Left outer wing panel of a white display aircraft, ten a year. x runs out from the centreline, y aft, z up. The skin is given: from x 146 to 450, drooping 2.6 degrees, 11 mm thick at the root and 5.6 at the end.

On the wing's middle plane it meets:
- **Root, x 146:** a 5 mm carbon rod at y 197, reaching to x 302; a 3 mm dowel at y 230, 8 deep.
- **End, x 450:** a lens on a 2 mm dowel at y 190.5, 12 deep, and a 2 mm peg at y 201, 4 long.

A boom hangs below at x 302, canted 6 degrees outward. Its flat seat, y 172 to 245, lies 19 mm under the boom's datum at z 44.5, with 3 mm dowels standing 5 proud at y 184 and 233. The boom's top above that seat belongs to the wing. Another boom, at x 132 under the centre wing, swells the skin from the root to about x 149.

A hand may press with 3 N at x 500. The resin printer stops at 200 mm.

The panel is 304 mm long, so resin would mean a seam across a glossy wing. Sintered PA12 makes it in one piece, laid flat, together with the crown of the boom.

The carbon rod takes the bending: 3 N × 354 mm / 12.27 mm³ = 87 MPa at the root. Its printed channel is 5.4 mm wide. A long blind channel would keep its powder, so a 5 mm vent opens the far end into the boom's seat, where the boom hides it, and a rod clears it.

Behind the channel a tapering bay lightens the wing from the root to x 280. It leaves skins of about 2 mm and empties at the root.

The panel is bonded in a jig, so the root and boom dowels get loose printed holes of 3.4 mm. The lens has no jig to align it: its dowel gets a drilled hole of 2.2 mm. Blind holes have 1 mm to spare for glue. The trailing edge is 0.9 mm.

The model, in CadQuery:

```python
"""Outer wing left."""

import math
import cadquery as cq

PLAY = 0.2  # keeps the top of each boom's blend under the wing's skin
PIN_PLAY = 0.2  # on the diameter of pins and plugs in machined holes
ROD_PLAY = 0.4  # on the diameter of rods, wires and pegs in printed channels
SPARE = 1  # room for glue at the end of a blind hole, so that the joint's faces close first
LEAD = 0.3  # lead-in chamfers
EDGE = 0.9  # thickness of trailing edges
FAR = 700
INNER_X, OUTER_X, LENS_X = 132, 302, 450
WING_Z, ANHEDRAL = 42.5, 2.6
CHINE = 15  # the more a section's nose droops, the sharper it is; at this droop it is a wedge


def wing_z(x):
    return WING_Z - (x - INNER_X) * math.tan(math.radians(ANHEDRAL))


WING = (
    (16, 29, 112, 284, 30, 0, 15),
    (27, 30.5, 112, 286, 30, 0, 14),
    (37, 32.5, 121, 284, 27.5, 0, 12.5),
    (47, 35.5, 138, 277, 22.5, 0, 8),
    (58, 38.7, 152, 269, 17, 0, 4.5),
    (72, 41, 162, 264, 13.6, 0, 2),
    (95, 42.3, 171, 261, 12, 0, 0.5),
    (INNER_X, WING_Z, 175, 258, 11.5, 0, 0),
    (170, wing_z(170), 176, 254, 11, 0, 0),
    (OUTER_X, wing_z(OUTER_X), 176, 240, 9, 0, 0),
    (LENS_X, wing_z(LENS_X), 177, 221, 5.6, 0, 0),
)
PANEL_X = 146  # the outer wings butt on the centre wing
WING_BAY = ((140, wing_z(140), 202, 224, 7, 4.4), (280, wing_z(280), 202, 222, 5.6, 2.8))  # x, z, front, back, and its height at both
OUTER_SPAR_D, OUTER_SPAR_L, OUTER_SPAR_X, OUTER_SPAR_Y = 5, 202, 100, 197  # it ends over the outer boom
VENT_D, VENT_DEEP = 5, 10  # opens the far end of the outer spar's channel, so that a rod clears it of powder
TIP_DOWEL_D = 2
TIP_DOWEL_DEEP = 12
TIP_DOWEL_Y = 190.5
ROOT_DOWEL_L, ROOT_DOWEL_Y = 16, 230
PEG_D, PEG_L, PEG_Y = 2, 4, 201  # clocks the tip lens
DOWEL_D, DOWEL_L, DOWEL_DEEP = 3, 8, 3  # ISO 2338, and its depth in the boom
DOWEL_ROOM = DOWEL_D + ROD_PLAY
BOOMS = {
    "inner": dict(x=INNER_X, y=103, z=53, base=252, cant=0, saddle=(171, 263)),
    "outer": dict(x=OUTER_X, y=101, z=44.5, base=229, cant=6, saddle=(172, 245)),
}
FRONT_NACELLE = (
    (-47, 0.6, -14.6, -13.4, -14, 2, 2),
    (-46.5, 2.1, -16.3, -12, -14, 2, 2),
    (-45, 4, -18.6, -10.4, -14, 2, 2),
    (-37, 8.5, -24, -6.2, -14.5, 2, 2),
    (-23, 12.5, -28.5, -2.2, -15, 2, 2.1),
    (-8, 14.5, -30.6, -0.6, -15, 2.3, 2.2),
    (5, 14.8, -31.4, -0.6, -15, 2.8, 2.3),
    (12, 13.8, -31.7, -1.2, -15, 2.8, 2.5),
    (17, 11.2, -32, -4.6, -15, 2.5, 2.9),
    (28, 10.7, -32, -5.4, -15, 2.4, 2.9),
    (80, 10.7, -32, -4, -15, 2.4, 2.9),
    (112, 10.7, -32, -4, -15, 2.4, 2.9),
)
REAR_NACELLE = (
    (-70, 10.7, -32, -7.5, -16, 2.4, 2.9),
    (-32, 10.7, -32, -9, -16, 2.4, 2.9),
    (-19, 11.2, -32, -7.5, -16, 2.4, 2.9),
    (-12, 13.6, -31.7, -1.8, -15, 2.6, 2.5),
    (-4, 14.8, -31.4, -0.6, -15, 2.7, 2.3),
    (10, 14.5, -30.4, -0.6, -14.5, 2.4, 2.2),
    (25, 12.2, -27, -2.4, -14, 2.1, 2.1),
    (37, 8, -22, -6, -13.5, 2, 2),
    (43, 3.8, -17.3, -9.6, -13, 2, 2),
    (44.5, 2, -15.2, -11, -13, 2, 2),
    (45, 0.6, -13.6, -12.4, -13, 2, 2),
)
BLEND = ((0, 3), (9, 3), (11, 2), (13, 0.9), (15.5, 0.2), (18, -0.3))  # wing into boom: distance from the boom's middle, swelling of the wing
BOOM_SADDLE_Z = -19
BOOM_DOWEL_IN = 12
DOWN = cq.Location((0, 0, 0), (180, 0, 0))


def spaced(rows, count, crowd=0):
    """Rows at even steps (closer toward the ends, by `crowd`), on curves that pass through the given ones and never overshoot them."""
    steps = [math.dist(a[:4], b[:4]) for a, b in zip(rows, rows[1:])]
    rates = [[(v - u) / h for u, v in zip(a, b)] for a, b, h in zip(rows, rows[1:], steps)]
    slopes = [rates[0], *([2 * p * q / (p + q) if p * q > 0 else 0 for p, q in zip(a, b)] for a, b in zip(rates, rates[1:])), rates[-1]]
    out = []
    for i in range(count):
        u = i / (count - 1)
        s, k = sum(steps) * (u - crowd * math.sin(math.tau * u) / math.tau), 0
        while k < len(steps) - 1 and s > steps[k]:
            s, k = s - steps[k], k + 1
        t, h = s / steps[k], steps[k]
        ends = zip(rows[k], rows[k + 1], slopes[k], slopes[k + 1])
        out.append([a + t * t * (3 - 2 * t) * (b - a) + t * (1 - t) * h * ((1 - t) * p - t * q) for a, b, p, q in ends])
    return out


def hull_section(y, half, bottom, top, mid, above, below):
    """Two half superellipses that meet at the widest level."""
    edges, step = [], math.pi / 12
    for high, n in ((top - mid, above), (bottom - mid, below)):
        rays = [(math.cos(k * step), math.sin(k * step)) for k in range(13)]
        rays = [(c / (reach := (abs(c) ** n + abs(s) ** n) ** (1 / n)), s / reach) for c, s in rays]
        points = [cq.Vector(half * c, y, mid + high * s) for c, s in rays]
        tangents = [cq.Vector(0, 0, way * high * step) for way in (1, -1)]
        edges.append(cq.Edge.makeSpline(points, tangents=tangents, parameters=list(range(13)), scale=False))
    return cq.Wire.assembleEdges(edges)


def foil_section(nose, aft, up, chord, thick, edge, droop=0):
    """A NACA four-digit section with a blunt trailing edge."""
    points = []
    for k in range(-10, 11):
        s = (1 - math.cos(k * math.pi / 10)) / 2
        t = s ** (1 + 0.8 * droop / CHINE)
        half = 5 * (thick - edge / 3) * (0.2969 * t**0.5 - 0.126 * t - 0.3516 * t**2 + 0.2843 * t**3 - 0.1036 * t**4) + edge * t / 2
        points.append(nose + aft * (chord * s) + up * (math.copysign(half, k) - droop * max(1 - 2 * s, 0) ** 2))
    run = [math.sin(k * math.pi / 24) for k in range(-10, 11)]
    return cq.Wire.assembleEdges([cq.Edge.makeSpline(points, parameters=run), cq.Edge.makeLine(points[-1], points[0])])


def hull(rows, count):
    return cq.Solid.makeLoft([hull_section(*row) for row in spaced(rows, count, 0.7)])


def foil(rows, count, edge=EDGE):
    sections = []
    for x, z, front, back, thick, lean, droop in spaced(rows, count):
        up = cq.Vector(-math.sin(math.radians(lean)), 0, math.cos(math.radians(lean)))
        sections.append(foil_section(cq.Vector(x, front, z), cq.Vector(0, 1, 0), up, back - front, thick, edge, droop))
    return cq.Solid.makeLoft(sections)


def boom_skin(kind):
    base = BOOMS[kind]["base"]
    return hull(FRONT_NACELLE + tuple((base + row[0], *row[1:]) for row in REAR_NACELLE), 90)


def wing_skin():
    return foil(WING, 52)


def slab(y0, y1, z0=-FAR, z1=FAR, x0=-FAR, x1=FAR):
    return cq.Workplane("XY", origin=(x0, y0, z0)).box(x1 - x0, y1 - y0, z1 - z0, centered=False)


def socket(d, depth, clear=0.5):
    """A blind hole down from z = 0, with its lead-in."""
    r = d / 2
    return (
        cq.Workplane("XZ")
        .polyline([(0, -depth), (r, -depth), (r, -LEAD), (r + LEAD, 0), (r + LEAD, clear), (0, clear)])
        .close()
        .revolve(360, (0, 0, 0), (0, 1, 0))
        .val()
    )


def bay(rows):
    """A tapering room inside a wing."""
    sections = []
    for x, z, front, back, first, second in rows:
        points = [(x, front, z - first / 2), (x, back, z - second / 2), (x, back, z + second / 2), (x, front, z + first / 2)]
        sections.append(cq.Wire.makePolygon([cq.Vector(*p) for p in points], close=True))
    return cq.Solid.makeLoft(sections, True)


def boom_place(kind):
    boom = BOOMS[kind]
    return cq.Location((boom["x"], boom["y"], boom["z"]), (0, boom["cant"], 0))


def boom_saddle(kind):
    return [y - BOOMS[kind]["y"] for y in BOOMS[kind]["saddle"]]


def boom_dowels(kind):
    start, end = boom_saddle(kind)
    return [cq.Location((0, y, BOOM_SADDLE_Z)) for y in (start + BOOM_DOWEL_IN, end - BOOM_DOWEL_IN)]


def boom_crown(kind):
    """The top of a boom where the wing runs through it; it is printed with the wing."""
    return cq.Workplane(obj=boom_skin(kind)).intersect(slab(*boom_saddle(kind), BOOM_SADDLE_Z)).val()


def boom_blend(kind):
    """Where the wing meets the left boom, it swells forward, aft and downward."""
    middle, wing, sections = BOOMS[kind]["x"], spaced(WING, 900), []
    for off, swell in [(-off, swell) for off, swell in BLEND[:0:-1]] + list(BLEND):
        _, z, front, back, thick, *_ = min(wing, key=lambda row: abs(row[0] - middle - off))
        sections.append((middle + off, z - 0.4 * swell - PLAY, front - swell, back + swell, thick + 0.6 * swell - 2 * PLAY, 0, 0))
    return foil(tuple(sections), 21)


def crown_dowels(kind):
    return [boom_place(kind) * place * DOWN for place in boom_dowels(kind)]


def spanwise(x, y):
    """A place in the outer wing's middle plane; its z points outboard."""
    return cq.Location((x, y, wing_z(x)), (0, 90 + ANHEDRAL, 0))


def run_to(x0, x1):
    return abs(x1 - x0) / math.cos(math.radians(ANHEDRAL))


def make_outer_wing_left():
    wing = cq.Workplane(obj=wing_skin())
    for kind in BOOMS:
        wing = wing.union(boom_blend(kind))
    wing = (
        wing.cut(slab(-FAR, FAR, x1=PANEL_X))
        .union(boom_crown("outer").moved(boom_place("outer")))
        .cut(bay(WING_BAY))
    )

    spar = socket(OUTER_SPAR_D + ROD_PLAY, OUTER_SPAR_L + SPARE - run_to(OUTER_SPAR_X, PANEL_X))
    root_dowel = socket(DOWEL_ROOM, ROOT_DOWEL_L / 2 + SPARE)
    tip_dowel = socket(TIP_DOWEL_D + PIN_PLAY, TIP_DOWEL_DEEP + SPARE)
    peg = socket(PEG_D + ROD_PLAY, PEG_L + SPARE)
    wing = (
        wing.cut(spar.moved(spanwise(PANEL_X, OUTER_SPAR_Y) * DOWN))
        .cut(root_dowel.moved(spanwise(PANEL_X, ROOT_DOWEL_Y) * DOWN))
        .cut(tip_dowel.moved(spanwise(LENS_X, TIP_DOWEL_Y)))
        .cut(peg.moved(spanwise(LENS_X, PEG_Y)))
    )

    for place in crown_dowels("outer"):
        wing = wing.cut(socket(DOWEL_ROOM, DOWEL_L - DOWEL_DEEP + SPARE).moved(place))
    vent_place = boom_place("outer") * cq.Location((0, OUTER_SPAR_Y - BOOMS["outer"]["y"], BOOM_SADDLE_Z)) * DOWN
    return wing.cut(socket(VENT_D, VENT_DEEP).moved(vent_place))


result = make_outer_wing_left()
```
